I need the propeller for the two rotors of a quadcopter that turn anticlockwise, seen from above. The craft is a 7-inch class, so the diameter is 177.8 mm, and the next rotor's axis is 197 mm away.

It sits on a flat steel flange, 14 mm across, from which an M5 stud rises 14 mm. A lock nut 6.5 mm high, with an 11 mm flange, clamps it from above and needs its full thread.

The motor gives 0.3 N m at 21,500 rpm, and we want 25 N of thrust from that. Crews fly from -10 to 40 °C and hit grass and twigs, so it should bend before it shatters. It is a wearing part and must be cheap. Allow for 4,000 a year on new craft.

Cheap, tough and twisted means injection moulding, and polycarbonate stays tough in the cold.

Three blades with 88.9 mm of pitch should turn 0.3 N m into about 25 N, which a thrust stand must confirm. The section has 6 % camber, a round nose and a tail of 0.4 mm. At 67 mm radius it is 1.55 mm thick, fuller than ideal for the air so that the mould fills. Near the hub a true helix would stand the blade about 16 mm tall, so I hold its angle at 20 degrees out to 39 mm.

At full speed an untapered blade would see 1,200 x 2,251² x 0.0039 = 24 MPa from its own mass, against about 60 MPa yield. Thrust bending comes on top, so an overspeed run is needed.

The hub is 13 mm across and 7 mm high, which leaves 0.5 mm of stud above the nut. It has 1 degree of draft, and six cores from below keep its walls even. Under the blades only the lower mould half can form the wall, up to about 4.5 mm high, and a hub that narrows upward all the way would catch there by up to 4.5 x tan 1° = 0.08 mm. So the mould parts along a line that falls from each blade's leading edge to the next blade's tail. Above it the hub narrows upward, and below it downward, to 13 mm at the underside. Between the blades this leaves a ledge of up to 0.17 mm, which faces upward and so doesn't catch.

The part in build123d (millimetres):

```python
"""Propeller CCW."""

import math
from build123d import *

PROP_R, PROP_PITCH, BLADES = 88.9, 88.9, 3
HUB_D, HUB_H, HUB_BORE, HUB_DRAFT = 13, 7, 5.1, 1
HUB_CORE_D, HUB_CORE_AT, HUB_CORE_DEEP = 1.8, 4.6, 4.5  # cored from below
BLADE_Z, BLADE_TIP_RISE, BLADE_STEEPEST, BLADE_CAMBER = 3.4, 1, 20, 0.06
TRAILING_EDGE = 0.4
BLADE_SECTION = [(0, 0), (0.015, 0.36), (0.06, 0.66), (0.15, 0.9), (0.3, 1), (0.5, 1), (0.7, 0.95), (0.86, 0.78), (1, 0)]
BLADE_ROWS = [  # radius, leading edge, trailing edge, thickness
    (4, 4.3, -4.3, 3.4), (9, 5.3, -4.9, 3.0), (15, 6.3, -5.8, 2.7), (21, 7.0, -6.6, 2.4), (27, 7.5, -7.0, 2.2),
    (35, 8.0, -6.8, 2), (43, 8.2, -6.2, 1.85), (51, 8.2, -5.5, 1.75), (59, 7.9, -4.8, 1.65), (67, 7.3, -4.1, 1.55),
    (74, 6.6, -3.5, 1.45), (80, 5.7, -3.0, 1.4), (84, 4.9, -2.7, 1.35), (87, 3.7, -2.4, 1.3), (PROP_R, 1.4, -2.2, 1.2)]
SIDES = (1, -1)
ON_BASE = (Align.CENTER, Align.CENTER, Align.MIN)


def blade_line(row, hand):
    """Points (y, z, thickness) of a blade's camber line from its leading to its trailing edge; hand 1 turns anticlockwise from above."""
    radius, lead, trail, thickness = row
    slope = min(PROP_PITCH / (2 * math.pi * radius), math.tan(math.radians(BLADE_STEEPEST)))
    chord, points = lead - trail, []
    for share, belly in BLADE_SECTION:
        height = BLADE_Z + BLADE_TIP_RISE * (radius / PROP_R) ** 2 + slope * chord * (0.5 - share) + BLADE_CAMBER * chord * 4 * share * (1 - share)
        points.append((hand * (lead - chord * share), height, thickness * belly + TRAILING_EDGE * share * (1 - belly)))
    return points


def hub_pins():
    """The hub's bore, and the cores that keep its wall even."""
    lean = math.tan(math.radians(HUB_DRAFT * 0.6))
    with BuildPart(mode=Mode.PRIVATE) as pins:
        Cone(HUB_BORE / 2 + HUB_H * lean, HUB_BORE / 2, HUB_H, align=ON_BASE)
        with PolarLocations(HUB_CORE_AT, 2 * BLADES):
            Cone(HUB_CORE_D / 2, HUB_CORE_D / 2 - HUB_CORE_DEEP * lean, HUB_CORE_DEEP, align=ON_BASE)
    return pins.part


def hub_foot(hand):
    """The hub below the mould's parting line, which falls from each blade's leading edge to the next blade's tail; it narrows downward."""
    lead, *_, tail = blade_line(BLADE_ROWS[0], hand)
    with BuildPart(mode=Mode.PRIVATE) as step:
        with BuildSketch(Plane.YZ.offset(1)):
            Polygon(lead[:2], tail[:2], (tail[0], -1), (hand * 8.1, -1), align=None)  # the last corner aims the slope at the next tail
        extrude(amount=HUB_D)
    with BuildPart(mode=Mode.PRIVATE) as foot:
        with PolarLocations(0, BLADES):
            add(step.part)
        Cone(HUB_D / 2, HUB_D / 2 + HUB_H * math.tan(math.radians(HUB_DRAFT)), HUB_H, align=ON_BASE, mode=Mode.INTERSECT)
    return foot.part


hand = 1

with BuildPart() as blade:
    for row in BLADE_ROWS:
        line = blade_line(row, hand)
        upper, lower = ([(y, z + side * t / 2) for y, z, t in line] for side in SIDES)
        steps = [side * math.sqrt(share) for side in (-1, 1) for share, _ in BLADE_SECTION[1:]]
        with BuildSketch(Plane.YZ.offset(row[0])):
            with BuildLine():
                add(Edge.make_spline([Vector(p) for p in upper[::-1] + lower[1:]], parameters=sorted(steps + [0])))
                Line(lower[-1], upper[-1])
            make_face()
    loft()
with BuildPart() as prop:
    Cone(HUB_D / 2, HUB_D / 2 - HUB_H * math.tan(math.radians(HUB_DRAFT)), HUB_H, align=ON_BASE)
    add(hub_foot(hand))
    with PolarLocations(0, BLADES):
        add(blade.part)
    add(hub_pins(), mode=Mode.SUBTRACT)

result = prop.part
```
